House the battery plug at a drone's tail. Datum: craft centre on the floor; y rearward, z up.

- Two 3.5 mm posts at (±10.5, 51) carry the upper plate, 2 mm thick, underside at z 25, rear edge at y 57.4 beside the plug. The housing must not bear that load.
- Below z 9 another fitting carries the housing. A USB-C shell, 8.9 x 3.2 mm, lies centred on that seam, mouth at y 56.6.
- XT30 plug: 10.2 x 5.2 mm, at y 58.1, foot at z 19, pins up. Its ears, 13.4 mm wide and 1.4 thick, reach z 24.75, where the plate covers their ends. It is pulled with 30 N and arrives ready soldered.
- A capacitor, 6.3 x 11 mm, is wired to the plug.
- Two 1.9 mm leads run forward at x ±5, z 21.6.
- An antenna bracket, 20.4 mm between its arms, pivots on M2 screws at y 59.3, z 22.6.
- Blades: centres (±34.8, 32.3), radius 25.3, up to z 12.3.
- 1,200 a year.

Plug, capacitor and leads arrive soldered together, so everything must drop in from above. That decides the inside: one open bay with the plug's pocket behind it, and slots in the front wall that are open at the top for the leads. Cross-holes and hollows like these suit printing in PA12.

The plug's ears rest in a recess whose top is level with the housing's under the plate, at z 24.75. The plate above traps them, so the 30 N pull goes into the plate. The same 0.25 mm gap keeps the plate's load on the posts, which pass through 3.9 mm holes. Behind the plate's edge, and 0.4 mm clear of it, the housing rises to z 26.8, for more wall over the bracket's inserts.

The capacitor lies across the bay in a shallow groove, its middle at z 14.6. Main walls are 1.2 mm. The floor over the USB opening is thinner: 1 mm, and only 0.63 mm under the groove. That is the weakest spot, and it needs a printing process that holds walls of 0.6 mm. The sides stop at x ±13.7, which leaves 1.9 mm to the blade tips. Holes of 3 mm in both flanks take M2 inserts for the bracket. The lower edge has half of the USB shell's opening, with 0.2 mm of play a side.

The model, in build123d:

```python
"""Tail housing. In the craft's axes."""

from build123d import *

HEAD_H = 1.0
INSERT_D, INSERT_L = 3.0, 3.0  # the standard hole of an M2 heat-set insert, into which its knurl melts
PLATE_T = 2.0
POST_D = 3.5
POST_L = 22.0
GUARD_Z = HEAD_H
POST_Z = GUARD_Z + PLATE_T
PLATE_Z = POST_Z + POST_L
DECK_Z = PLATE_Z + PLATE_T
TAIL_X = 10.5
TAIL_Y = 51.0
EAR_Y = 57.4
BOND = 0.04
SEAM_Z, TAIL_FRONT, TAIL_REAR, TAIL_HALF, TAIL_WALL, PRINT_PLAY = 9.0, 45.6, 56.5, 13.7, 1.2, 0.4
TAIL_TOP = PLATE_Z - 0.25  # the plates seat on the posts, not on the tail
BLOCK_X, BLOCK_Y, BLOCK_Z, BAY_X, BAY_Z, TAIL_EDGE = 10.2, 62.2, 14.0, 7.3, 11.8, 0.6
XT_W = 10.2
XT_T = 5.2
XT_Y = 58.1
XT_Z = 19.0
XT_H = 9.0
XT_EAR_W = 13.4
XT_EAR_L = 1.2
XT_EAR_T = 1.4
PIVOT_Y = 59.3
PIVOT_Z = 22.6
ELCO_D, ELCO_L, ELCO_Y, ELCO_Z = 6.3, 11.0, 50.8, 14.6
USB_W = 8.9
USB_H = 3.2
USB_L = 7.3
USB_Y = 56.6
LEAD_X = 5.0
LEAD_Z = 21.6
TAIL_POSTS = [(TAIL_X, TAIL_Y), (-TAIL_X, TAIL_Y)]
UP = (Align.CENTER, Align.CENTER, Align.MIN)


def outline(points, mirrored=False):
    """A face through (x, y) points; (x, y, r) is reached by an arc, clockwise if r > 0. mirrored: the points are one half, from and to x = 0."""
    with BuildSketch(mode=Mode.PRIVATE) as face:
        with BuildLine():
            for a, b in zip(points, points[1:] + ([] if mirrored else points[:1])):
                RadiusArc(a[:2], b[:2], b[2]) if len(b) > 2 else Line(a[:2], b)
            if mirrored:
                mirror(about=Plane.YZ)
        make_face()
    return face.sketch_local


def tail_plan():
    return outline([(0, TAIL_FRONT), (TAIL_X, TAIL_FRONT), (TAIL_HALF, TAIL_Y - 1.5), (TAIL_HALF, TAIL_Y + 2), (BLOCK_X, TAIL_REAR), (0, TAIL_REAR)], True)


def usb_window():
    """On a plane across the craft: the room of the USB socket."""
    with BuildSketch(mode=Mode.PRIVATE) as window, Locations((0, SEAM_Z)):
        RectangleRounded(USB_W + PRINT_PLAY, USB_H + PRINT_PLAY, 1.4)
    return window.sketch_local


def xt30_plan(grow=0.0):
    with BuildSketch(mode=Mode.PRIVATE) as plan:
        Rectangle(XT_W + 2 * grow, XT_T + 2 * grow)
        chamfer(plan.vertices().group_by(Axis.X)[-1], 1.4 + 0.6 * grow)
    return plan.sketch_local


with BuildPart() as housing:
    with BuildSketch(Plane.XY.offset(SEAM_Z)):
        add(tail_plan())
    extrude(amount=TAIL_TOP - SEAM_Z)
    with BuildSketch(Plane.YZ):
        add(outline([(TAIL_REAR, BLOCK_Z - 1.5), (BLOCK_Y - 2, BLOCK_Z), (BLOCK_Y, BLOCK_Z + 2), (BLOCK_Y, TAIL_TOP), (EAR_Y + PRINT_PLAY + 0.5, DECK_Z - 0.2), (EAR_Y + PRINT_PLAY, DECK_Z - 0.2),
                     (EAR_Y + PRINT_PLAY, TAIL_TOP), (TAIL_REAR, TAIL_TOP)]))
    extrude(amount=BLOCK_X, both=True)
    with BuildSketch(), Locations((BLOCK_X, BLOCK_Y), (-BLOCK_X, BLOCK_Y)):
        RegularPolygon(TAIL_EDGE, 4)
    extrude(amount=DECK_Z, mode=Mode.SUBTRACT)
    # the bay of the capacitor, which runs on under the plug's solder cups
    with BuildSketch(Plane.YZ):
        add(outline([(TAIL_FRONT + TAIL_WALL, BAY_Z), (TAIL_REAR - TAIL_WALL, BAY_Z), (TAIL_REAR - TAIL_WALL, BLOCK_Z), (BLOCK_Y - 2.4, BLOCK_Z + TAIL_WALL), (BLOCK_Y - TAIL_WALL, BLOCK_Z + 2.5), (BLOCK_Y - TAIL_WALL, XT_Z - 0.6),
                     (TAIL_REAR - 2.3, XT_Z - 0.6), (TAIL_REAR - 2.3, PLATE_Z), (TAIL_FRONT + TAIL_WALL, PLATE_Z)]))
    extrude(amount=BAY_X, both=True, mode=Mode.SUBTRACT)
    with Locations((0, ELCO_Y, ELCO_Z)):
        Cylinder((ELCO_D + BOND) / 2, ELCO_L + 0.4, rotation=(0, 90, 0), mode=Mode.SUBTRACT)
    with BuildSketch(Plane.XY.offset(XT_Z - 1)), Locations((0, XT_Y)):
        add(xt30_plan(PRINT_PLAY / 2))
        Rectangle(XT_W - 2, XT_T, align=(Align.CENTER, Align.MAX))  # plug, leads and capacitor drop in ready soldered
    extrude(amount=XT_H, mode=Mode.SUBTRACT)
    with Locations((0, XT_Y, TAIL_TOP)):
        Box(XT_W + 0.8, XT_T + PRINT_PLAY, XT_H, align=UP, mode=Mode.SUBTRACT)
    with Locations((0, XT_Y - (XT_T + PRINT_PLAY) / 2, TAIL_TOP)):
        Box(XT_EAR_W + PRINT_PLAY, XT_EAR_L + PRINT_PLAY, XT_EAR_T, align=(Align.CENTER, Align.MIN, Align.MAX), mode=Mode.SUBTRACT)
    with BuildSketch(Plane.XZ.offset(-TAIL_FRONT)), Locations((LEAD_X, PLATE_Z), (-LEAD_X, PLATE_Z)):
        SlotOverall(2 * (PLATE_Z - LEAD_Z) + 4.6, 2.8, rotation=90)  # ways for the battery leads
    extrude(amount=-TAIL_WALL, mode=Mode.SUBTRACT)
    with BuildSketch(Plane.XZ.offset(-TAIL_REAR)):
        add(usb_window())
    extrude(amount=USB_L - (USB_Y - TAIL_REAR) + PRINT_PLAY, mode=Mode.SUBTRACT)
    with Locations(*TAIL_POSTS):
        Cylinder((POST_D + PRINT_PLAY) / 2, PLATE_Z, align=UP, mode=Mode.SUBTRACT)
    for side in (1, -1):
        with Locations(Plane((side * BLOCK_X, PIVOT_Y, PIVOT_Z), z_dir=(side, 0, 0))):
            Hole(INSERT_D / 2, INSERT_L + 1.1)

result = housing.part
```
